A gas spring pushes on the rear end of a hollow steel lever, and the thin wall can't hold its stud. Design what goes inside the tube to hold it.

Measure from the lever's open end. The tube is 41.3 x 25.4 mm outside with 2.5 mm walls, so 36.3 x 20.4 inside, with nearly sharp corners. One wide wall has an 8.4 mm hole at mid-height, 12.7 mm from the end. The stud has an M8 thread 15 mm long. It passes a loose spacer, 18 mm across and 5.1 mm long, and then the wall. The spring's ball sits 19 mm outside the wall and is loaded with 800 N along the lever. Nothing else is in the last 80 mm of the tube. Oil and damp get in. 100 a year.

After 5.1 mm of spacer and 2.5 mm of wall, 7.4 mm of the stud's thread is left. The spring's 800 N acts 19 mm out, so it tips the stud with 15 N m. Over the spacer's 9 mm radius that becomes a pull of 1.7 kN. Spread over half the thread's surface, π × 8 × 7.4 / 2 = 93 mm², it is 18 MPa. 6061-T6 is ample, and lighter than steel.

The plug is a milled block of 35.9 × 20 mm, an easy slide into the tube. The stud draws it against the wall, which is then clamped between plug and spacer. Corner radii of 3 mm keep it off the tube's corners. It is 25.4 mm long with the M8 thread in the middle, so its rear face ends flush with the lever. The thread goes right through, so either wide face can meet the drilled wall. Anodising protects it from damp.

The part in OpenSCAD (millimetres):

```openscad
// Lever plug. The origin is its middle, 12.7 inside the lever's open end; x runs along the lever, y toward the drilled wall.

$fn = 96;
eps = 0.01;

OUTER_WALL = 1.4;
INNER_H = 22.225;
OUTER_FACE = INNER_H / 2 + OUTER_WALL;  // from the plug's middle to the outside of the drilled wall
LEVER_WALL = 2.5;  // the lever's wall thickness
LEVER_SEAT = OUTER_FACE - LEVER_WALL;  // to the inside of the drilled wall, against which the plug is drawn
PLUG_H = 35.9;
PLUG_L = 25.4;
PLUG_R = 3;
PLUG_HOLE_D = 8;  // tapped through

module oblong(size, r) {
    offset(r = r)
        offset(delta = -r)
            square(size, center = true);
}

difference() {
    rotate([90, 0, 90])
        linear_extrude(height = PLUG_L, center = true)
            oblong([2 * LEVER_SEAT, PLUG_H], PLUG_R);

    rotate([90, 0, 0])
        cylinder(d = PLUG_HOLE_D, h = 2 * (LEVER_SEAT + eps), center = true);
}
```
